Four of these close the sides of a pool robot's two filter cartridges, 240,000 a year: water flows out through each and leaves its dirt on a 0.1 mm polyester mesh, which the owner rinses after taking the panel off by hand. The cartridge offers a wedge-shaped tongue all round, on a centre line of 264 × 155.2 mm with 5 mm corners; measured inward from the panel's outer face, the tongue is 1.9 mm thick at its tip, 2.2 mm deep, and 2.6 mm thick at its root, 7.5 mm deep. Sprung loops with 11 mm wide windows wait 85 mm either side of the middle, above and below, 80.9 mm from the centre and 3.6 mm deep, and a clogged mesh can see 0.05 bar.

Clogged, the panel carries 0.05 bar on the 0.041 m² inside the tongue, or 205 N outward, so the mesh needs support on its outer side. I mould a frame of glass-filled PP straight onto the cloth. Four ribs, 3 mm wide and about 8 mm deep, cross in a star, and the flow lays the mesh against them.

The rim has a groove with 0.3 mm of play on each side of the tongue. A close fit with 0.03 mm is too tight: when both warm by 12 K, the cartridge's plain PP grows about 0.2 mm more over 264 mm than this glass-filled frame, or 0.1 mm at each end, and moulding scatter adds about as much. The 4° wedge then jams up to 2.4 mm short of its seat, and the barbs don't latch. A gap of 0.3 mm passes grit that the mesh would stop, so a soft 2 mm sponge cord lies on the groove's floor. Joined into a loop 3% short, it clings to the groove's inner wall and stays in when the panel is rinsed. To leave it room, I ask the cartridge's designer for a tongue 1 mm shorter, with its tip 3.2 mm deep; the groove then takes 3.8 mm of it. Until that is done, the tongue reaches the groove's floor, and with the cord in, the barbs don't latch. I don't cut that room from the groove's floor, whose 2.2 mm carry the barbs' pull.

Four barbs, 10 mm wide, sit behind the loops. Each takes 51 N from the water, about 1.7 MPa in shear at its root. The squeezed cord, at about 0.1 N/mm round 0.84 m, adds some 21 N to each, which makes 2.4 MPa, still little for glass-filled PP. The upper two stand 2.5 mm proud and the lower two 1.8 mm, so the panel is freed at the top and swings out of the lower pair. A 30 mm tab on the upper edge gives wet fingers a hold. The tool parts at the barbs outside and on the mesh inside, without slides.

CAD program (build123d, mm):

```python
"""Filter panel."""

import math
from build123d import *

WALL, SKIN = 3.0, 2.5  # loaded walls, covers
DRAFT, LEAST_DRAFT = 1.0, 0.6
PANEL_DEPTH = 9.8
PANEL_RIM = 3.1
PANEL_TAB = (30.0, 9.0)
MESH_Z = 8.0
MESH = 0.4
TONGUE = (132.0, 77.6, 2.6)
TONGUE_Z = (2.2, 7.5)
TONGUE_DRAFT = 4.0
BARB_Y, BARB_Z, BARB_WIDTH, BARBS = 85.0, 3.6, 10.0, {-1: 1.8, 1: 2.5}  # BARBS: their heights, below and above


def rect(u0, u1, v0, v1, r=0):
    return [(u0, v0, r), (u1, v0, r), (u1, v1, r), (u0, v1, r)]


def lean(depth, draft=LEAST_DRAFT):
    return abs(depth) * math.tan(math.radians(draft))


def outline(corners, plane=Plane.XY, inset=0.0):
    """A sketch through corners (u, v) or (u, v, radius), moved inward by inset."""
    points = [Vector(*c[:2]) for c in corners]
    hand = math.copysign(1, sum(a.cross(b).Z for a, b in zip(points, points[1:] + points[:1])))
    bends = []
    for k, point in enumerate(points):
        come, go = (point - points[k - 1]).normalized(), (points[(k + 1) % len(points)] - point).normalized()
        turn = math.atan2(come.cross(go).Z, come.dot(go))
        if abs(turn) < 1e-6:
            continue
        left = Vector(0, 0, 1).cross(come + go).normalized()
        point += left * (hand * inset / math.cos(turn / 2))
        radius = corners[k][2] if len(corners[k]) > 2 else 0
        radius = radius and max(radius - inset * hand * math.copysign(1, turn), 0.3)
        reach = radius * abs(math.tan(turn / 2))
        bends.append((point - come * reach, point + left * math.copysign(radius / math.cos(turn / 2) - radius, turn), point + go * reach))
    edges = []
    for (start, middle, end), after in zip(bends, bends[1:] + bends[:1]):
        if start != end:
            edges.append(Edge.make_three_point_arc(start, middle, end))
        edges.append(Edge.make_line(end, after[0]))
    return plane * Face(Wire(edges))


def prism(corners, plane, start, end, draft=0.0, inset=0.0):
    """A solid that has its outline at start and narrows by the draft toward end."""
    foot = outline(corners, plane.offset(start), inset)
    if not draft:
        return Solid.extrude(foot, plane.z_dir * (end - start))
    return Solid.make_loft([foot.outer_wire(), outline(corners, plane.offset(end), inset + lean(end - start, draft)).outer_wire()], ruled=True)


def pad(corners, plane, start, end, draft=0.0, inset=0.0, mode=Mode.ADD):
    add(prism(corners, plane, start, end, draft, inset), mode=mode)


def pocket(corners, plane, start, end, draft=0.0, inset=0.0):
    pad(corners, plane, start, end, draft, inset, Mode.SUBTRACT)


TONGUE_LINE = rect(-TONGUE[0], TONGUE[0], -TONGUE[1], TONGUE[1], 5)


def tongue(play, depth):
    """The wedge-shaped edge of the cartridge that lies in a panel's groove all round."""
    tip = TONGUE[2] / 2 - lean(TONGUE_Z[1] - TONGUE_Z[0], TONGUE_DRAFT) + play
    return prism(TONGUE_LINE, Plane.XY, TONGUE_Z[0], depth, -TONGUE_DRAFT, -tip) - prism(TONGUE_LINE, Plane.XY, TONGUE_Z[0], depth, TONGUE_DRAFT, tip)


def make_filter_mesh():
    with BuildPart() as mesh:
        pad(TONGUE_LINE, Plane.XY, MESH_Z, MESH_Z + MESH, inset=4.5)
    return mesh.part


def panel_frame():
    """A grooved rim and a star of deep ribs, on which the flow lays the mesh."""
    u, v, rim = TONGUE[0] - 3, TONGUE[1] - 3, TONGUE[1] + PANEL_RIM
    with BuildPart() as frame:
        for end in (0, TONGUE_Z[1] - 0.5):
            pad(TONGUE_LINE, Plane.XY, BARB_Z, end, DRAFT, -PANEL_RIM)
        add(tongue(0.3, TONGUE_Z[1]), mode=Mode.SUBTRACT)  # the groove; the sponge cord on its floor isn't modelled, and needs a tongue 1 shorter than TONGUE_Z gives
        pad(TONGUE_LINE, Plane.XY, TONGUE_Z[1] - 0.5, PANEL_DEPTH, DRAFT, 2.1)
        pocket(TONGUE_LINE, Plane.XY, MESH_Z - SKIN, 0, -DRAFT, 3.5)
        for end in (0, PANEL_DEPTH):
            pocket(TONGUE_LINE, Plane.XY, MESH_Z + MESH / 2, end, -DRAFT, 8)
        with BuildPart():
            for x, y in ((u, 0), (0, v), (u, v), (u, -v)):
                length = math.hypot(x, y) + 2
                pad(rect(-length, length, -WALL / 2, WALL / 2), Plane.XY.rotated((0, 0, math.degrees(math.atan2(y, x)))), MESH_Z + MESH / 2, 0, DRAFT)
            pad(TONGUE_LINE, Plane.XY, 0, PANEL_DEPTH, inset=2.6, mode=Mode.INTERSECT)
        for s, height in BARBS.items():
            for x in (-BARB_Y, BARB_Y):
                barb = [(rim - 1, BARB_Z), (rim + height, BARB_Z), (rim + height, BARB_Z + 0.5), (rim - 0.3, TONGUE_Z[1] - 0.5), (rim - 1, TONGUE_Z[1] - 0.5)]
                pad([(s * y, z) for y, z in barb], Plane.YZ, x - BARB_WIDTH / 2, x + BARB_WIDTH / 2)
        pad([(-PANEL_TAB[0] / 2, rim - 1), (PANEL_TAB[0] / 2, rim - 1), (PANEL_TAB[0] / 2, rim + PANEL_TAB[1], 4), (-PANEL_TAB[0] / 2, rim + PANEL_TAB[1], 4)], Plane.XY,
            BARB_Z, BARB_Z - SKIN)  # the pull tab
    return frame.part


with BuildPart() as panel:
    add(panel_frame())
    add(make_filter_mesh(), mode=Mode.SUBTRACT)

result = panel.part
```
